A timing belt in a robot's forearm joins two equal pulleys, 169 mm apart and 19 mm across. Neither can move, so something has to press on the belt's back to tighten it. This part carries the roller for that.

- The roller is a ball bearing 17 x 30 x 7, pressed on. Its middle must lie 18.8 mm above the mounting face.
- The face has one M5 thread, 54.5 mm from one pulley's axis and 17 mm beside the line between the two.
- A cover leaves 24 mm above the face.
- The belt needs about 1 mm of its length taken up, and some adjustment either way for tolerance and wear.
- Belt pull up to 31 N plus tension.
- A fitter sets it from above, with the belt in place. 1,500 a year.

One screw can both adjust and clamp if its hole is off centre. The clearance hole lies 2.5 mm from the post's axis. Turning the post moves the roller up to 2.5 mm either way from its middle setting, which takes up 0.5 to 1.7 mm of belt. Tightening the screw then holds it by friction.

A pin spanner turns the post by a 3 mm hole in its top, opposite the screw. The screw head is sunk 7.3 mm, which leaves 1.3 mm of wall beside the bearing seat.

The foot is 20 mm across, so it stands firmly on the face and touches only the bearing's inner ring. The seat above is ground to 17.01 mm for the press fit. The whole post is 22.3 mm high, 1.7 mm below the cover.

It is turned from C45, drilled off its centre and oiled.

The part in build123d (millimetres):

```python
"""Idler post. It turns about its screw by a pin spanner to tension the belt, and the screw then clamps it.
The mounting face lies at z = 39, and the post rises from it along +z."""

from types import SimpleNamespace as Sizes
from build123d import *

X, Y, Z = Vector(1, 0, 0), Vector(0, 1, 0), Vector(0, 0, 1)
LEAD = 0.5
BEARING_GRIP = 0.01
COVER_Y = 39
BEND = Sizes(face=23.5, seat=33.5, back=50, hub=38, pilot=49.5, case=62, room=45, bolts=56, hub_bolts=17, hub_pin=28, cam_bore=9, ratio=80)
BELT_W = 6
IDLER_THROW = 2.5
CLEAR = {3: 3.4, 4: 4.5, 5: 5.5, 6: 6.6, 8: 9, 10: 11, 12: 13.5}
HEAD_D = {3: 5.5, 4: 7, 5: 8.5, 6: 10, 8: 13, 10: 16, 12: 18, 16: 24}
FLANGE_BEARING = 2008
BEARINGS = {688: (8, 16, 5), 696: (6, 15, 5), 698: (8, 19, 6), 6704: (20, 27, 4), 6705: (25, 32, 4), 6805: (25, 37, 7), 6806: (30, 42, 7), 6811: (55, 72, 9),
            6901: (12, 24, 6), 6903: (17, 30, 7), 6904: (20, 37, 9), FLANGE_BEARING: (20, 36, 8)}  # bore, outside, width


def facing(at, out, x=None):
    """The plane through a point that looks toward out."""
    return Plane(Vector(at), x_dir=x or (Y if abs(out.X) > 0.9 else X), z_dir=out)


def outline(points, radius=0):
    """A polygon with rounded corners."""
    if sum(a[0] * b[1] - a[1] * b[0] for a, b in zip(points, [*points[1:], points[0]])) < 0:
        points = points[::-1]
    with BuildSketch() as s:
        Polygon(*points, align=None)
        if radius:
            fillet(s.vertices(), radius)
    return s.sketch


def spun(profile, at=(0, 0, 0), way=Z):
    """The body of revolution of (radius, height) points."""
    return Solid.revolve(Face(Wire.make_polygon([(r, 0, h) for r, h in profile])), 360, Axis.Z).moved(facing(at, way).location)


def note(p, kind, **sizes):
    """Keeps a machined feature's sizes with the piece, for its programs."""
    p.features = [*getattr(p, "features", []), Sizes(kind=kind, **sizes)]


def finished(p):
    part = p.part
    part.features = getattr(p, "features", [])
    return part


def sink(p, kind, points, way, profile, **sizes):
    add([spun([(0, 0), *profile], at, way) for at in points], mode=Mode.SUBTRACT)
    note(p, kind, points=[tuple(Vector(at)) for at in points], way=tuple(way), **sizes)


def drill(p, points, way, d, depth, blind=False):
    sink(p, "drill", points, way, [(d / 2, 0), (d / 2, depth), (0, depth + 0.3 * d * blind)], d=d, depth=depth, blind=blind)


def counterbore(p, points, way, d, depth):
    sink(p, "counterbore", points, way, [(d / 2, 0), (d / 2, depth), (0, depth)], d=d, depth=depth)


def screw_holes(p, points, way, m, depth, sunk=0):
    """Clearance holes, with counterbores for cap screws."""
    if sunk:
        counterbore(p, points, way, HEAD_D[m] + (1 if m > 3 else 0.5), sunk)
    drill(p, [Vector(at) + way * sunk for at in points], way, CLEAR[m], depth - sunk)


def stepped(steps, start, side, lead):
    """(radius, z) points of (diameter, up to z) steps, with a chamfer on every outer corner; side is -1 in a bore."""
    points = []
    for k, (d, end) in enumerate(steps):
        r = d / 2
        before, after = (min(lead, side * (d - steps[j][0]) / 4) if 0 <= j < len(steps) else lead for j in (k - 1, k + 1))
        points += [(r - side * before, start), (r, start + before)] if before > 0 else [(r, start)]
        points += [(r, end - after), (r - side * after, end)] if after > 0 else [(r, end)]
        start = end
    return points


def turned(p, start, outer, inner=(), lead=LEAD):
    """A revolve about z from the steps of its outside and its bore."""
    inside = stepped(inner, start, -1, lead) if inner else [(0, start), (0, outer[-1][1])]
    revolve(Plane.XZ * outline(stepped(outer, start, 1, lead) + inside[::-1]), Axis.Z)
    note(p, "turned", start=start, outer=list(outer), inner=list(inner), lead=lead)


PULLEY_FLANGE = 1
BELT_PLAY = 0.3
PULLEY_SPAN = 2 * (PULLEY_FLANGE + BELT_PLAY) + BELT_W
LID_Y = (BEND.back - 1.5, BEND.back + 3.5)
IDLER_TOP, IDLER_HEAD = LID_Y[1] + (PULLEY_SPAN + BEARINGS[6903][2]) / 2, COVER_Y + 15

(bore_d, _, width), top = BEARINGS[6903], IDLER_TOP
with BuildPart() as p:
    turned(p, COVER_Y, [(20, top - width), (bore_d + BEARING_GRIP, top)], lead=0.3)
    screw_holes(p, [(IDLER_THROW, 0, top)], -Z, 5, top - COVER_Y, top - IDLER_HEAD)
    drill(p, [(-5.2, 0, top)], -Z, 3, 5, blind=True)

result = finished(p)
```
